Please design the housing for a small gear shaft in a model helicopter. The datum is the shaft's axis at the middle of its gear; up is toward the belt pulley.

The gear is 11.8 mm across and 3 mm wide, and goes in from the front. There it meshes with a main gear of 24.4 mm tip radius, also 3 mm wide, whose axis is 29.6 mm ahead and leans 4 degrees to ours. The lower bearing is 2 x 6 x 2.5 mm, its 0.6 mm flange resting on a face 2.5 mm below the datum. The upper one is 3 x 6 x 2.5 mm, from 3.2 to 5.7 mm above. The pulley starts at 6.3 mm.

The housing stands between side plates 12 mm apart inside. It also carries two outer plates, on each side at 5.1 mm ahead and 7.7 below, and at 7.9 behind and 5.2 below. Stay within 10.2 mm below the datum, measured parallel to the main gear's axis.

Belt pull is 10 N at 18,200 rpm, so alignment matters most. 2,000 a year.

At 18,200 rpm two separate bearing holders would have to be lined up at every assembly. One C-shaped block avoids that. Both bearings are 6 mm outside, so a single 6.03 mm bore is reamed through both arms in one pass, with 0.03 mm for retaining compound.

The block is milled from 6061-T6 and fills the 12 mm between the plates. Its arms stand 5.2 mm apart, which passes the 3 mm gear and the bearing's flange and lets the main gear's rim reach in. The back of the throat is 6.8 mm from the axis, 0.9 mm clear of the teeth. The spine behind it is 3.9 mm thick. The top ends at 6.2 mm, just under the pulley.

Each flank has four M1.6 threads: two in line with the upper arm for the inner plates, and two lower ones at the points that carry the outer plates. A toe at the front reaches down to the lowest of these. Corners are rounded to 1.6 mm for the cutter.

The model, in FreeCAD:

```python
"""Countershaft block. A C round the tail drive gear, with both bearing seats reamed in line"""

import FreeCAD as App
import Part
from FreeCAD import Vector

Y = Vector(0, 1, 0)
Z = Vector(0, 0, 1)
SCREW = 1.6
SCREW_CLEAR = 1.8
PITCHES = {1.5: 0.3, 1.6: 0.35, 2: 0.4, 2.5: 0.45}
BOND = 0.03
MODULE = 0.4
MAIN_TEETH = 120
TAIL_TEETH = 28
GEAR_Z = 60
GEAR_W = 3
COUNTER_X = MODULE * (MAIN_TEETH + TAIL_TEETH) / 2
UPPER_Y = 6
COUNTER_SCREWS = [(24.9, 66), (38.1, 66)]
COUNTER_TOP_Z = (2.7, 6.2)
COUNTER_FOOT_Z = (-7, -2.5)
FOOT_SCREWS = [(25, 53.5), (37.8, 56.9)]
BOOM_RISE = 4
COUNTER = App.Placement(Vector(COUNTER_X, 0, GEAR_Z + GEAR_W / 2), App.Rotation(Y, -BOOM_RISE))  # the middle of the gear on the helicopter, with z along the main gear's axis; the shaft leans 4 degrees, so that the belt runs in its pulley's plane
TAIL_BEARING = (2, 6, 2.5)
TAIL_BORE = TAIL_BEARING[1] + BOND


def plain(at, along, depth, d=SCREW_CLEAR):
    return {"at": tuple(at), "along": tuple(along), "d": d, "depth": depth}


def reamed(at, along, depth, d):
    return {**plain(at, along, depth, round(20 * (d - 0.2)) / 20), "ream": d}


def tapped(at, along, length, d=SCREW, beyond=1.0):
    return {**plain(at, along, length + beyond, round(d - PITCHES[d], 2)), "tap": d, "tap_depth": length}


def bore(piece, holes):
    """Takes the holes out of the piece; threads stay plain at their major diameter."""
    for hole in holes:
        along = Vector(*hole["along"])
        mouth = Vector(*hole["at"]) - along * 0.01
        piece = piece.cut(Part.makeCylinder(hole.get("ream", hole["d"]) / 2, hole["depth"] + 0.01, mouth, along))
        if "tap" in hole:
            piece = piece.cut(Part.makeCylinder(hole["tap"] / 2, hole["tap_depth"] + 0.01, mouth, along))
    return piece


def side_holes(spots, half=UPPER_Y, length=3.4):
    """Tapped holes at (x, z) in both flanks of a block that stands between two frames."""
    return [tapped((x, side * half, z), Y * -side, length) for x, z in spots for side in (-1, 1)]


def on_side(place, x, z):
    """Where (x, z) falls when place moves it; the inverse of COUNTER brings a side plate's point into the block's own frame."""
    spot = place.multVec(Vector(x, 0, z))
    return (spot.x, spot.z)


COUNTER_HOLES = side_holes([on_side(COUNTER.inverse(), *spot) for spot in (*COUNTER_SCREWS, *FOOT_SCREWS)], length=3.6)
COUNTER_BORE = [reamed((0, 0, COUNTER_TOP_Z[1]), Z * -1, 18, TAIL_BORE)]

(floor, foot), (under, top), front, throat, back = COUNTER_FOOT_Z, COUNTER_TOP_Z, -6.4, 6.8, 10.7
outline = [(-7.1, floor - 2.6), (-2.9, floor - 2.6), (-0.3, floor), (back, floor), (back, top), (front, top), (front, under), (throat, under), (throat, foot), (-4.8, foot), (-7.1, foot - 2.7)]
profile = Part.makePolygon([Vector(x, -UPPER_Y, z) for x, z in outline + outline[:1]])
block = Part.Face(profile).extrude(Y * (2 * UPPER_Y))
corners = [e for e in block.Edges if abs(e.CenterOfMass.y) < 0.01]
block = block.makeFillet(1.6, corners)
block = bore(block, [*COUNTER_BORE, *COUNTER_HOLES])

result = block
Part.show(result)
```
